- Holds a compressed-air cylinder across the back of a mobile robot, together with a second cradle 140 mm along it.
- Cylinder: 110 mm diameter. Its straight part runs 17 mm past the cradle's middle before the end rounds off.
- Wall: upright sheet, 68 mm from the cylinder's axis, with 6.6 mm holes 35 mm above and below the axis. Screws can be put in from behind it.
- Weight: cylinder and regulator 2.8 kg. Allow for jolts of 5 g. The regulator hangs on one end, so the nearer cradle takes up to 110 N.
- The cylinder must come out for inspection with one hand tool, and must not slide or turn on stairs.
- Room endwise: when raised, a rear track section stands across the cylinder's line, 37 mm beyond the end without the regulator. Lowered until level, it passes under the cylinder and leaves the way free.
- Quantity: 2 a year.

A slit ring grips the cylinder all round, so it can neither slide nor turn, and loosening one screw in each cradle frees it endwise. It slides out with its plain end first, but only after the robot has lowered its rear track sections. The bore is 110 mm and the ring 8 mm thick, slim enough to flex when an M6 screw draws the 5 mm slit together. The ears carry that screw 70 mm from the axis, on the side away from the wall, where a key reaches it.

Toward the wall the ring grows into a solid foot, 86 mm high. It has two M6 threads 13 mm deep, and about 7 mm of metal remains between their drillings and the bore.

Loads are small, so 12.7 mm 6061-T6 plate is ample, and it sits wholly on the cylinder's straight part. Bore, outline and slit are milled in one setting, then the edge holes are drilled.

The part in CadQuery (millimetres):

```python
"""Tank cradle. A slit ring about the tank's axis; +x points at the rear wall."""

from math import hypot
import cadquery as cq

HALF_INCH = 12.7
CHASSIS_REAR = -334
WALL_INSET = 4
REAR_WALL_X = CHASSIS_REAR + WALL_INSET
TANK_X = -398
TANK_D = 110
CRADLE_SCREWS = 35
METRIC = {3: (0.5, 2.5, 3.4, 6.5), 4: (0.7, 3.3, 4.5, 8), 5: (0.8, 4.2, 5.5, 10), 6: (1, 5, 6.6, 11), 8: (1.25, 6.8, 9, 15), 10: (1.5, 8.5, 11, 18)}


def both(half):
    return (-half, half)


CRADLE_EAR = TANK_D / 2 + 15

wall = REAR_WALL_X - TANK_X
cradle = (
    cq.Workplane("XY")
    .circle(TANK_D / 2 + 8)
    .extrude(HALF_INCH / 2, both=True)
    .union(cq.Workplane("XY").box(wall, 2 * CRADLE_SCREWS + 16, HALF_INCH).translate((wall / 2, 0, 0)))
    .union(cq.Workplane("XY").box(26, 28, HALF_INCH).translate((-CRADLE_EAR + 5, 0, 0)))
)
cradle = (
    cradle.edges("|Z")
    .filter(lambda e: abs(hypot(e.Center().x, e.Center().y) - TANK_D / 2 - 8) < 0.01 and abs(e.Center().y) > 1)
    .fillet(5)
    .cut(cq.Workplane("XY").circle(TANK_D / 2).extrude(HALF_INCH, both=True))
    .cut(cq.Workplane("XY").box(50, 5, 2 * HALF_INCH).translate((-CRADLE_EAR, 0, 0)))
)

# Blind threads, with the tap drill's run-on.
pitch, tap_drill, clearance, _ = METRIC[6]
rear = cq.Workplane("YZ", origin=(wall, 0, 0))
screws = [(y, 0) for y in both(CRADLE_SCREWS)]
cradle = cradle.copyWorkplane(rear).pushPoints(screws).hole(6, 13)
cradle = cradle.copyWorkplane(rear).pushPoints(screws).hole(tap_drill, 13 + 2 * pitch)

cradle = (
    cradle.copyWorkplane(cq.Workplane("ZX", origin=(-CRADLE_EAR, 14, 0)))
    .pushPoints([(0, 0)])
    .hole(clearance, 14)
)
cradle = (
    cradle.copyWorkplane(cq.Workplane("XZ", origin=(-CRADLE_EAR, -14, 0)))
    .pushPoints([(0, 0)])
    .hole(6, 14)
)

result = cradle
```
